The front of our drone's spine needs a cover that also carries two antennas. It sits between two upright plates whose inner faces are 98 mm apart.

Positions are x forward from the aircraft's middle, y to port, and depth below the cover's top face. The spine's floor ends at x 82. M3 screws come through the plates at x 89.5 and 141, 4.5 deep. A 15.9 mm tube runs forward along the centreline, its axis 14 deep; it is already in place when the cover goes on from the front. An antenna seat, open below over 26 mm at x 125, lands on top with four 2.2 x 6.5 tapping screws at x 106 and 120, y ±22.6, through its 1.5 mm flange. A whip antenna 175 mm tall, 14 g, has an SMA socket at x 115, y −30.

Full sun, 20 m/s, 60 a year.

At 60 a year a mould wouldn't pay, and the cover has a closed top with rails and bosses underneath. It is printed in ASA, which stands sunlight, with its top face on the bed. The front 12 mm of the nose rise from the bed at 28° or less, so they are printed on supports.

The roof is 3 mm thick. Along each side runs a rail 8 mm wide and 9.5 mm deep, with room for brass M3 inserts in 4 mm holes; 2.5 mm of plastic stays above them. The holes are drilled clean after printing.

A lip at the front closes the spine and reaches 21.5 mm down. Its groove is 0.4 mm larger than the tube, so that the cover can slide on from the front. Between the plates it has 0.2 mm of play on each side: it is 97.6 mm wide, because at 98 mm, just like the gap, a print a few tenths over size would jam. A 26 mm opening lets the antenna's socket and lead through. Bosses make the roof 6 mm deep at the seat's screws, which reach 5 mm in. The whip's socket has a 6.7 mm hole. The nose is rounded by 20 mm in profile and 14 mm at its corners.

The part in build123d (millimetres):

```python
"""Nose cap. x and y are as in the brief; z is the height on the aircraft, with the cover's top face at 317."""

import math
from build123d import *

SMA_HOLE = 6.5
INSERT_D, INSERT_L = 4, 4
PILOT = {2.2: 1.7, 2.9: 2.3}
SPINE_HALF = 49
SPINE_TOP = 317
AXIS_Z = 303
UPPER_Z = 312.5
CAP_REAR, CAP_NOSE, CAP_SCREWS, CAP_T = 84, 165, (89.5, 141), 3
CAP_PLAY = 0.2  # on each side, so that the cap slides in between the plates
HELIX_X = 125
WHIP_AT = (115, -30)
SEAT_BORE = 26
SEAT_SCREWS = [(106, 22.6), (120, 22.6)]
NOSE_D = 15.875
DOWN = (Align.CENTER, Align.CENTER, Align.MAX)
SIDES = (1, -1)
CUT = Mode.SUBTRACT


def outline(corners):
    """A face through corners (x, y) or (x, y, radius)."""
    ends = []
    for before, corner, after in zip([corners[-1], *corners], corners, [*corners[1:], corners[0]]):
        here = Vector(*corner[:2])
        back, on = (Vector(*before[:2]) - here).normalized(), (Vector(*after[:2]) - here).normalized()
        half, radius = math.radians(back.get_angle(on)) / 2, corner[2] if len(corner) > 2 else 0
        reach = radius / math.tan(half)
        ends.append((here + back * reach, here + (back + on).normalized() * (radius / math.sin(half) - radius), here + on * reach, radius))
    edges = []
    for (start, middle, end, radius), following in zip(ends, [*ends[1:], ends[0]]):
        edges += [Edge.make_three_point_arc(start, middle, end)] if radius else []
        edges.append(Edge.make_line(end, following[0]))
    face = Face(Wire(edges))
    return face if face.normal_at().Z > 0 else -face


def both_sides(half):
    """The corners of one side and those of its mirror image in y."""
    return [*half, *((c[0], -c[1], *c[2:]) for c in reversed(half))]


def paired(points):
    return [(x, side * y) for x, y in points for side in SIDES]


def span_box(x, y, z):
    return Solid.make_box(x[1] - x[0], y[1] - y[0], z[1] - z[0], Plane((x[0], y[0], z[0])))


def rod(d, start, end):
    way = Vector(end) - Vector(start)
    return Solid.make_cylinder(d / 2, way.length, Plane(origin=start, z_dir=way))


half, rail, top = SPINE_HALF - CAP_PLAY, 8, SPINE_TOP
with BuildPart() as part:
    with BuildSketch(Plane.XZ):
        add(outline([(CAP_REAR, top), (157, top, 20), (CAP_NOSE + 1.5, 312, 2.5), (143, 295.5), (135, 295.5), (135, 307.5), (CAP_REAR, 307.5)]))
    extrude(amount=half, both=True)
    with BuildSketch(Plane.XY.offset(290)):
        add(outline(both_sides([(CAP_REAR, half), (CAP_NOSE, half, 14)])))
    extrude(amount=30, mode=Mode.INTERSECT)
    add(span_box((CAP_REAR, 140), (rail - half, half - rail), (290, top - CAP_T)), mode=CUT)
    add(rod(SEAT_BORE, (HELIX_X, 0, 300), (HELIX_X, 0, top)), mode=CUT)
    with Locations(*((x, y, top) for x, y in paired(SEAT_SCREWS))):
        Cylinder(2.3, 2 * CAP_T, align=DOWN)
        Hole(PILOT[2.2] / 2)
    add(rod(NOSE_D + 0.4, (CAP_REAR, 0, AXIS_Z), (CAP_NOSE, 0, AXIS_Z)), mode=CUT)
    with Locations((*WHIP_AT, top)):
        Hole(SMA_HOLE / 2 + 0.1, CAP_T)
    for x, y in paired([(x, half) for x in CAP_SCREWS]):
        add(rod(INSERT_D, (x, y, UPPER_Z), (x, y - math.copysign(INSERT_L + 2.5, y), UPPER_Z)), mode=CUT)

result = part.part
```
